A toy's gearbox hangs on two shafts with 0.15 mm of play each way, and it rattles. Please quieten it.

The gearbox has a flat plastic side, 18.8 mm wide over edges rounded by 0.8 mm. Facing it at 0.75 mm is the edge of a plywood plate, 2.5 mm thick and 37.5 mm long, centred on the gearbox's width and in line with the two shafts. Whatever fills that gap should push lightly and follow the movement. It must not become a mounting, since the gearbox is already located elsewhere. A pupil puts it on the gearbox before the motor goes in, and it has to stay in place while the parts slide together. Dry indoor use, 20,000 a year.

Foam tape 1 mm thick, squeezed into 0.75 mm, stays under light pressure through the whole 0.3 mm of play, as the gap runs from 0.6 to 0.9 mm. A rigid shim would either rattle too or fight the shafts.

The strip is 18 × 3 mm: nearly the gearbox's width, with 0.4 mm at each end over the rounded edges, and 0.5 mm wider than the plywood edge, so that a slightly crooked strip still meets it. It is die-cut with 0.5 mm corner radii, which keep the corners from lifting.

Its adhesive holds it to the gearbox during assembly. Against the plywood it only leans, so it locates nothing.

The part in build123d (millimetres):

```python
"""Motor pad."""

from build123d import *

MOTOR_PAD = (18, 3, 1)  # a cushion on the gearbox; it leans on the plywood edge and keeps the shafts' play from rattling
PAD_R = 0.5


def pad(width, length, thickness):
    with BuildPart() as tape:
        with BuildSketch():
            RectangleRounded(width, length, PAD_R)
        extrude(amount=thickness)
    return tape.part


result = pad(*MOTOR_PAD)
```
